- Small guard roller for a floor scrubber: two at the squeegee's ends, one behind it, one under the deck's nose. 12,000 a year.
- Datum: the axle's axis, and the face of the tab that carries it.
- Three turn on a shoulder screw: 6 mm shoulder, 12 long, head 10 across and 3.5 high.
- The nose roller turns on a 5 mm pin between lugs 16.6 apart.
- The rear axle lies 21 above the floor; its roller should hang about 2 clear, and bear only when the blades bend.
- The nose axle lies 24 below the deck.
- The end rollers are the machine's widest point: nothing may stand more than 16 from the tab.
- Worst load: 304 N on one roller. Wet grit, no lubrication.

The rear axle sets the diameter: 21 mm less the 2 mm gap gives a radius of 19. That also clears the deck above the nose axle by 5 mm, so one roller does all four jobs.

Plain PA6 runs on a steel pin without grease, and needs no bush. The bore is 11.5 mm long. At 304 N it sees 4.4 MPa on the 6 mm shoulder. On the 5 mm pin it sits about 1.2 mm loose and bears on a strip only some 1.23 mm wide: by Hertz, with moist PA6 at 1,000 MPa, the pressure peaks at about 27 MPa. PA6 yields at some 40 MPa when moist, so it holds, but the bore wears faster there.

At 15.5 mm wide it fits between the lugs, with 1.1 mm to spare. The screw's head sinks into a 4 mm recess. The head sets the width: it ends 15.5 mm from the tab, and a skirting pushes the roller in against the tab. A 15 mm roller would then leave the steel head 0.5 mm proud, to rub first; at 15.5 mm the head is flush at worst. The roller has 0.5 mm of end play, so its face never stands more than 16 mm out, which is just the limit.

A solid disc would sink as it cooled. I core it from one side and leave a 3 mm tread, a 3 mm web and six 2 mm ribs. The closed side faces outward, and its edge is rounded by 2.5 mm.

The part in build123d (millimetres):

```python
"""Roller about its axle's axis. Its open side lies on z = 0, which is at most 0.5 out from the tab's face; the axle's head sinks into the closed side."""

import math
from build123d import *

DRAFT = 0.75
ROLLER_D, ROLLER_W, AXLE_D = 38, 15.5, 6  # as wide as the axle's head stands out from the tab
CUT = Mode.SUBTRACT


def sin(a):
    return math.sin(math.radians(a))


def cos(a):
    return math.cos(math.radians(a))


def tan(a):
    return math.tan(math.radians(a))


def ring(radius, count, start=0):
    return [(radius * cos(start + 360 * k / count), radius * sin(start + 360 * k / count)) for k in range(count)]


def spot(axis, u, v, h):
    """A point at h along the axis; (u, v) are (y, z), (x, z) or (x, y)."""
    return Vector({"x": (h, u, v), "y": (u, h, v), "z": (u, v, h)}[axis])


def outline(corners, axis="z", h=0, inset=0):
    """A sketch across the axis from corners (u, v) or (u, v, radius), moved inward by inset."""
    pts = [Vector(c[0], c[1]) for c in corners]
    hand = math.copysign(1, sum(a.cross(b).Z for a, b in zip(pts, pts[1:] + pts[:1])))
    turns = []
    for k, c in enumerate(corners):
        a, b = (pts[k] - pts[k - 1]).normalized(), (pts[(k + 1) % len(pts)] - pts[k]).normalized()
        p = pts[k] + Vector(-a.Y - b.Y, a.X + b.X) * (hand * inset / (1 + a.dot(b)))
        bend = math.atan2(a.cross(b).Z * hand, a.dot(b))
        r = max(c[2] - math.copysign(1, bend) * inset, 0.4) if len(c) > 2 and c[2] else 0
        run = r * math.tan(abs(bend) / 2)
        arc = [p - a * run, p + (b - a).normalized() * (r / math.cos(bend / 2) - r), p + b * run] if r else [p]
        turns.append([spot(axis, q.X, q.Y, h) for q in arc])
    edges = []
    for here, there in zip(turns, turns[1:] + turns[:1]):
        if len(here) == 3:
            edges.append(Edge.make_three_point_arc(*here))
        if (there[0] - here[-1]).length > 1e-6:
            edges.append(Edge.make_line(here[-1], there[0]))
    return Face(Wire(edges))


def drafted(corners, a, b, draft, axis, inset):
    """An outline extruded from a to b, narrowing toward b by the draft."""
    if draft < 0:
        a, b, inset = b, a, inset + abs(b - a) * tan(draft)
    plane = Plane(spot(axis, 0, 0, a), x_dir=spot(axis, 1, 0, 0), z_dir=spot(axis, 0, 0, b - a))
    flip = plane.y_dir.dot(spot(axis, 0, 1, 0))
    corners = [(u, flip * v, *r) for u, v, *r in corners]
    sketch = outline(corners, inset=inset)
    if sketch.normal_at().Z < 0:
        sketch = outline(corners[::-1], inset=inset)
    way = Vector(0, 0, abs(b - a))
    return plane * (Solid.extrude_taper(sketch, way, abs(draft)) if draft else Solid.extrude(sketch, way))


def pads(outlines, a, b, draft=0, axis="z", inset=0, mode=Mode.ADD):
    add([drafted(corners, a, b, draft, axis, inset) for corners in outlines], mode=mode)


def strip(a, b, width):
    """The outline of a straight band from a to b."""
    side = (Vector(*b) - Vector(*a)).normalized().rotate(Axis.Z, 90) * width / 2
    return [(p[0] + s * side.X, p[1] + s * side.Y) for p, s in ((a, -1), (b, -1), (b, 1), (a, 1))]


def ribs(lines, t, a, b, draft=DRAFT, axis="z", mode=Mode.ADD):
    """Straight ribs, t thick at their root a."""
    pads([strip(*line, t) for line in lines], a, b, draft, axis, mode=mode)


def turned(profile, mode=Mode.ADD):
    """Revolves a profile of (radius, z) about z."""
    revolve(outline(profile, "y"), Axis.Z, mode=mode)


r, bore = ROLLER_D / 2, AXLE_D / 2 + 0.08
with BuildPart() as roller:
    turned([(bore + 0.12, 0), (r, 0), (r - 0.2, ROLLER_W, 2.5), (5.7, ROLLER_W), (5.6, ROLLER_W - 4), (bore, ROLLER_W - 4)])
    with BuildPart(mode=CUT):
        turned([(6.2, 0), (r - 3, 0), (r - 3.3, ROLLER_W - 3, 1), (8.6, ROLLER_W - 3), (8.4, ROLLER_W - 7), (6.4, ROLLER_W - 7)])
        ribs(list(zip(ring(4, 6), ring(r, 6))), 2, ROLLER_W, -1, mode=CUT)

result = roller.part
```
